We need a cover for the position encoder at the back of a servo motor. Take the rear shield's face as datum, depth counted rearward, y up from the shaft axis.

The shield offers a 73.96 mm spigot, 7 mm long, with a 2 mm O-ring at depth 3.5, and M4 threads at x ±36.5, y ±24.2. The cover carries the feedback receptacle: 38 mm square flange on a gasket, seat at y 61, depth 25, M3 screws on a 29.4 mm square. Behind its flange the receptacle is 27 mm across, and its wires drop into the cover.

Keep a space 70 mm across and 40 mm deep free for the encoder and its wiring. Outside, stay within depth 60 and the motor's 130 mm square. The motor is hosed down, to IP67, and the cover comes off for service. 20,000 a year.

Thin walls, a deep hollow and 20,000 a year suit pressure die casting in A380. The die opens along the shaft axis, and one slide, drawn upward, forms the receptacle's well.

The body is 79 mm round with walls of 3 to 4 mm and a 3 mm end wall, 45 mm deep in all. Inside it is 42 mm deep, which clears the wiring. The mouth is turned to 74 mm, with a 1 mm lead-in so that the O-ring isn't cut.

The screws pass through lugs 10 mm thick beside the round body, outside the sealed bore. The well is a cross: it clears the 27 mm back of the receptacle and leaves a solid post at each corner for an M3 thread. Two pockets cored from the mouth keep the block above the bore from becoming a thick lump. The seat and the mouth are machined, because both must seal.

The model, in build123d:

```python
"""Encoder cover.

z runs along the shaft axis toward the front. The shield's rear face, the datum for depth, lies at z = -105, so depth is -105 - z.
"""

import functools
import math
from build123d import *

EDGE = 0.5  # left on the bore's radius for turning
REAR_Z = -105  # rear face of the shield
SLIDE_DRAFT = 1  # on the sides of the base, with its lugs and block, and on the front of the pad
STOCK = 0.6
CAST_R = 1.5
RECEPTACLE_H = 22.2
RECEPTACLE_HOLES = 29.4
GASKET_T = 0.8
SIGNAL_Z = -130
SIGNAL_PAD_Y = 84 - RECEPTACLE_H - GASKET_T
OUTER_DRAFT = 0.6  # on the round body and the receptacle's pad
THREADS = {3: (0.5, 2.5, 3.4, 7.5, 9), 4: (0.7, 3.3, 4.5, 9, 10.5), 5: (0.8, 4.2, 5.5, 12, 14)}
DRILL_POINT = 140
SHIELD_DRAFT = 1.5
COVER_SPIGOT_D = 74
ENCODER_Z = -112  # the face that the encoder stands on
COVER_END_Z = -150
COVER_BASE_Z = -115
COVER_BASE_D = 86
COVER_D = 79
COVER_CAP_D = 77.6
COVER_CAP_H = 2.5
COVER_RIB_H = 11.4
COVER_LUGS = (81, 56.4)
COVER_BLOCK_W = 58
COVER_CORNER_R = 3
COVER_SCREW = (36.5, 24.2)
COVER_SCREWS = [(a * COVER_SCREW[0], b * COVER_SCREW[1]) for a in (1, -1) for b in (1, -1)]
COVER_PAD = 40
COVER_BLEND_R = 2
COVER_WALL = 3
COVER_WELL = 33
COVER_POCKET = (19.5, 38.2, 15, 3.8, 7)  # x, y, length, width, depth
COVER_BORE_Z = ENCODER_Z - 1


def lean(depth, degrees):
    """How far a wall leans over a depth."""
    return abs(depth) * math.tan(math.radians(degrees))


def outline(corners, plane=Plane.XY):
    """A flat face through corners (x, y), or (x, y, radius) where they are rounded."""
    with BuildSketch(plane) as sketch:
        with BuildLine():
            Polyline(*[c[:2] for c in corners], close=True)
        make_face()
        for x, y, radius in (c for c in corners if len(c) > 2):
            fillet(sketch.vertices().sort_by_distance((x, y, 0))[0], radius)
    return sketch.sketch


def section(corners):
    """Half a section (radius, z), to revolve about z."""
    return outline(corners, Plane.XZ)


def blind_hole(size):
    """Half the section of a tapped blind hole that enters at z = 0 and runs toward -z."""
    _, drill, _, thread, depth = THREADS[size]
    point = lean(drill / 2, 90 - DRILL_POINT / 2)
    return section([(0, 0), (size / 2, 0), (size / 2, -thread), (drill / 2, -thread), (drill / 2, -depth), (0, -depth - point)])


@functools.cache
def tapped(size):
    with BuildPart() as hole:
        revolve(blind_hole(size), Axis.Z)
    return hole.part


def pad_plane(y, z):
    """The seat of a receptacle; its normal points up."""
    return Plane((0, y, z), x_dir=(1, 0, 0), z_dir=(0, 1, 0))


def bored(contour):
    """The section that a bore takes out, from its contour to the axis."""
    return section([(0, contour[0][1]), *contour, (0, contour[-1][1])])


@functools.cache
def cover_well():
    """The cored well under the encoder receptacle: a cross, which leaves a post for each screw."""
    top, arm = SIGNAL_PAD_Y + STOCK, RECEPTACLE_HOLES - 6
    with BuildPart() as well:
        with BuildSketch(pad_plane(top, SIGNAL_Z)) as cross:
            Rectangle(COVER_WELL, arm)
            Rectangle(arm, COVER_WELL)
            fillet(cross.vertices(), 2)
        extrude(amount=COVER_D / 4 - top, taper=SHIELD_DRAFT)
    return well.part


@functools.cache
def cover_pins():
    """What is cored from the mouth: the holes in the lugs, and a pocket in each corner of the block."""
    with BuildPart() as pins:
        for way in (1, -1):
            with BuildSketch(Plane.XY.offset(REAR_Z + STOCK)):
                with Locations((way * COVER_POCKET[0], COVER_POCKET[1])):
                    SlotOverall(*COVER_POCKET[2:4], rotation=-8 * way)
            extrude(amount=-COVER_POCKET[4], taper=4)
        with BuildSketch(Plane.XY.offset(REAR_Z + STOCK)):
            with Locations(*COVER_SCREWS):
                Circle(THREADS[4][2] / 2 - 0.3)
        extrude(amount=COVER_BASE_Z - REAR_Z - STOCK, taper=3)
    return pins.part


@functools.cache
def cover_room():
    """The cover's hollow as cast."""
    mouth, end, radius = REAR_Z + STOCK, COVER_END_Z + COVER_WALL, COVER_SPIGOT_D / 2 - EDGE
    with BuildPart() as room:
        revolve(section([(0, mouth), (radius, mouth), (radius - lean(mouth - end, SHIELD_DRAFT), end, CAST_R), (0, end)]), Axis.Z)
    return room.part


def cover_round(size, foot):
    """A section of the cover's round body, which blends into the foot of the pad."""
    with BuildSketch() as sketch:
        Circle(size / 2)
        Rectangle(foot, size / 2 + 1, align=(Align.CENTER, Align.MIN))
        fillet([v for v in sketch.vertices() if 1 < v.Y < size / 2], COVER_BLEND_R)
    return sketch.sketch


@functools.cache
def cover_casting():
    mouth, cap_z, top = REAR_Z + STOCK, COVER_END_Z + COVER_CAP_H, SIGNAL_PAD_Y + STOCK
    half, pad_z = COVER_BASE_D / 2, SIGNAL_Z + COVER_PAD / 2
    gain = lean(SIGNAL_Z - mouth, OUTER_DRAFT)  # the named sizes hold half way along
    with BuildSketch(Plane.XY.offset(mouth)) as body:
        add(cover_round(COVER_D + gain, COVER_PAD + 2 * gain))
        RectangleRounded(2 * (half + gain), COVER_RIB_H + 2 * gain, 1 + gain)
        fillet([v for v in body.vertices() if abs(v.X) < half - 2 and 1 < abs(v.Y) < COVER_RIB_H], 2)
    with BuildSketch(Plane.XY.offset(mouth)) as base:
        Circle(half)
        Rectangle(COVER_LUGS[0] - 10, COVER_BASE_D, mode=Mode.INTERSECT)
        RectangleRounded(*COVER_LUGS, COVER_CORNER_R)
        with Locations((0, half / 2)):
            RectangleRounded(COVER_BLOCK_W, half + 0.2, COVER_CORNER_R)
        corners = [v for v in base.vertices() if abs(math.hypot(v.X, v.Y) - half) < 0.001 and abs(v.X) > 1]
        fillet([v for v in corners if abs(v.X) > COVER_BLOCK_W / 2 + 1], 2)
        fillet([v for v in corners if abs(v.X) < COVER_BLOCK_W / 2 + 1], 1)
    with BuildPart() as casting:
        extrude(body.sketch, cap_z - mouth, dir=(0, 0, 1), taper=OUTER_DRAFT)
        extrude(base.sketch, COVER_BASE_Z - mouth, dir=(0, 0, 1), taper=SLIDE_DRAFT)
        cap = cover_round(COVER_CAP_D, COVER_PAD - 2 * lean(cap_z - SIGNAL_Z, OUTER_DRAFT))
        extrude(Pos(0, 0, cap_z) * cap, -COVER_CAP_H, dir=(0, 0, 1), taper=OUTER_DRAFT)
        # pad of the encoder receptacle
        wide, narrow = (COVER_PAD / 2 + way * lean(COVER_PAD / 2, OUTER_DRAFT) for way in (1, -1))
        extrude(outline([(-wide, pad_z), (-narrow, COVER_END_Z), (narrow, COVER_END_Z), (wide, pad_z)], Plane.XZ), top, dir=(0, 1, 0))
        extrude(outline([(half - 1, pad_z), (top, pad_z - lean(top - half, SLIDE_DRAFT)), (top, pad_z)], Plane.YZ), COVER_PAD, both=True, mode=Mode.SUBTRACT)
        add([cover_well(), cover_pins(), cover_room()], mode=Mode.SUBTRACT)
    return casting.part


COVER_BORE = [(COVER_SPIGOT_D / 2 + 0.6, REAR_Z), (COVER_SPIGOT_D / 2, REAR_Z - 1), (COVER_SPIGOT_D / 2, COVER_BORE_Z)]

with BuildPart() as cover:
    add(cover_casting())
    split(bisect_by=Plane.XY.offset(REAR_Z), keep=Keep.BOTTOM)
    split(bisect_by=pad_plane(SIGNAL_PAD_Y, SIGNAL_Z), keep=Keep.BOTTOM)
    revolve(bored(COVER_BORE), Axis.Z, mode=Mode.SUBTRACT)
    with Locations(*[(x, y, REAR_Z) for x, y in COVER_SCREWS]):
        Hole(THREADS[4][2] / 2, REAR_Z - COVER_BASE_Z)
    with Locations(pad_plane(SIGNAL_PAD_Y, SIGNAL_Z)):
        with GridLocations(RECEPTACLE_HOLES, RECEPTACLE_HOLES, 2, 2):
            add(tapped(3), mode=Mode.SUBTRACT)

result = cover.part
```
